- A rigid piece in a thin suction line along a robot arm. It joins two flexible hoses and gives the line a fixed point on the moving link.
- Both hoses have a 60 mm bore and are pushed over the ends. Their band clips reach 46 mm in from each mouth.
- A two-screw pipe clip, 60 mm in bore and 30 mm wide, holds it halfway along.
- A hand and a screwdriver must get between the clips.
- Inside: air with some dust, never more than 1 bar below the outside.
- The hoses tug at it as the arm moves.
- 600 a year.

Hoses and clip all ask for 60 mm outside, which is a stock tube size. I take 6063-T6 aluminium because the piece rides on a moving arm.

A 2 mm wall is ample. Even a full vacuum would put only 0.1 × 30 / 2 = 1.5 MPa in it, and the wall stays round under the band clips. The piece weighs 0.22 kg.

The length comes from what must sit on it: 46 mm at each end for the hoses and 30 mm in the middle for the pipe clip make 122 mm. At 220 mm, 49 mm stay bare on either side of the middle clip, enough to reach the screws.

It is sawn square and painted. No bead is rolled at the ends, as the band clips hold the hoses.

The part in CadQuery (millimetres):

```python
"""Short pipe."""

import cadquery as cq

PIPE_D = 60
PIPE_WALL = 2
SHORT_PIPE = 220

d = PIPE_D
wall = PIPE_WALL
length = SHORT_PIPE

result = cq.Workplane("XY").circle(d / 2).circle(d / 2 - wall).extrude(length)
```
